This is the driven wheel of the third of four stages in a steering servo. It sits on the pinion of the last stage and turns it.

- Driven by a pinion of 10 teeth, module 0.4, pressure angle 20 degrees, profile shift +0.4; centres 9 mm apart.
- It sits on a pinion of 10 teeth, module 0.5, shift +0.4, whose teeth are shortened to 5.5 mm across over a length of 2.2 mm. The two must turn as one, without play.
- Torque to pass on: 0.73 N m in a stall, in either direction, with knocks from the steering.
- Space: 2.7 mm of height between another wheel and the cover's roof. A shaft 6.6 mm across stands 10.75 mm from the axis.
- The gear room is greased and sealed; 1,500 are needed a year.

The centres leave 45 teeth to share, so this wheel has 35, a step of 3.5:1. Its shift of -0.4 balances the pinion's, and brings the tip to 14.48 mm across, 0.2 mm clear of the neighbouring shaft.

Stall puts 0.73 N m / 7 mm = 104 N on a tooth. With a 2.2 mm face that is roughly 420 MPa at the root, which calls for a case-hardened steel, 16MnCr5. The face also fits the height with room above and below.

A round press fit would have to carry the whole torque by friction. The bore instead has ten slots that match the pinion's shortened teeth, so the torque passes from flank to flank. Only the slots' round ends press, by 0.01 mm on the diameter, which centres the wheel. The blank is a plain disc, simple to turn, broach and hob.

The part in build123d (millimetres):

```python
"""Upper wheel."""

import math
from build123d import *

STAGE_3 = (0.4, 10, 35, 2.2)
STAGE_4 = (0.5, 10, 33, 4.4)
PRESSURE_ANGLE = 20
SHIFT = 0.4
BACKLASH = 0.01
LIGHT_PRESS = 0.01
UPPER_STUB_D = 5.5


def polar(radius, degrees):
    return (radius * math.cos(math.radians(degrees)), radius * math.sin(math.radians(degrees)))


def tip_d(module, teeth, shift):
    return module * (teeth + 2 + 2 * shift)


def root_d(module, teeth, shift):
    return module * (teeth - 2.5 + 2 * shift)


def half_tooth(radius, module, teeth, shift, thinned=BACKLASH):
    """Half the angle that an involute tooth takes up at this radius."""
    alpha = math.radians(PRESSURE_ANGLE)
    at = math.acos(min(module * teeth * math.cos(alpha) / 2 / radius, 1))
    thick = module * (math.pi / 2 + 2 * shift * math.tan(alpha)) - thinned
    return math.degrees(thick / (module * teeth) + math.tan(alpha) - alpha - math.tan(at) + at)


def gear_plan(module, teeth, shift):
    """Involute teeth with round roots, the first on +x."""
    root, tip, gap = root_d(module, teeth, shift) / 2, tip_d(module, teeth, shift) / 2, 180 / teeth
    foot = max(root + module / 2, module * teeth * math.cos(math.radians(PRESSURE_ANGLE)) / 2)
    flank = [(r, half_tooth(r, module, teeth, shift)) for r in (foot + (tip - foot) * (k / 4) ** 1.5 for k in range(5))]
    open_by, land = gap - flank[0][1], flank[-1][1]
    with BuildLine(mode=Mode.PRIVATE) as tooth:
        for side in (-1, 1):
            Spline([polar(r, side * half) for r, half in flank])
        ThreePointArc(polar(tip, -land), (tip, 0), polar(tip, land))
        Spline([polar(r, gap + share * open_by) for r, share in ((foot, -1), (root + module / 8, -0.75), (root, 0), (root + module / 8, 0.75), (foot, 1))])
    return Face(Wire([edge.rotate(Axis.Z, 2 * k * gap) for k in range(teeth) for edge in tooth.edges()]))


def wheel_bore(stage, stub_d):
    """The corners of a wheel's bore. Its slots are as wide as the shortened teeth of this stage's pinion, and their round ends are a light press on the ground tips."""
    module, teeth = stage[:2]
    inside, outside = (root_d(module, teeth, SHIFT) + module) / 2, (stub_d - LIGHT_PRESS) / 2
    flank = [(r, half_tooth(r, module, teeth, SHIFT)) for r in (inside + (outside - inside) * k / 5 for k in range(6))]
    tooth = [(r, -half) for r, half in flank] + [(outside, share * flank[-1][1]) for share in (-0.5, 0, 0.5)] + flank[::-1]
    return [polar(r, k * 360 / teeth + half) for k in range(teeth) for r, half in tooth]


stage = STAGE_3
bore = wheel_bore(STAGE_4, UPPER_STUB_D)

with BuildPart() as gear:
    with BuildSketch():
        add(gear_plan(stage[0], stage[2], -SHIFT))
        Polygon(*bore, align=None, mode=Mode.SUBTRACT)
    extrude(amount=stage[3], dir=(0, 0, 1))

result = gear.part
```
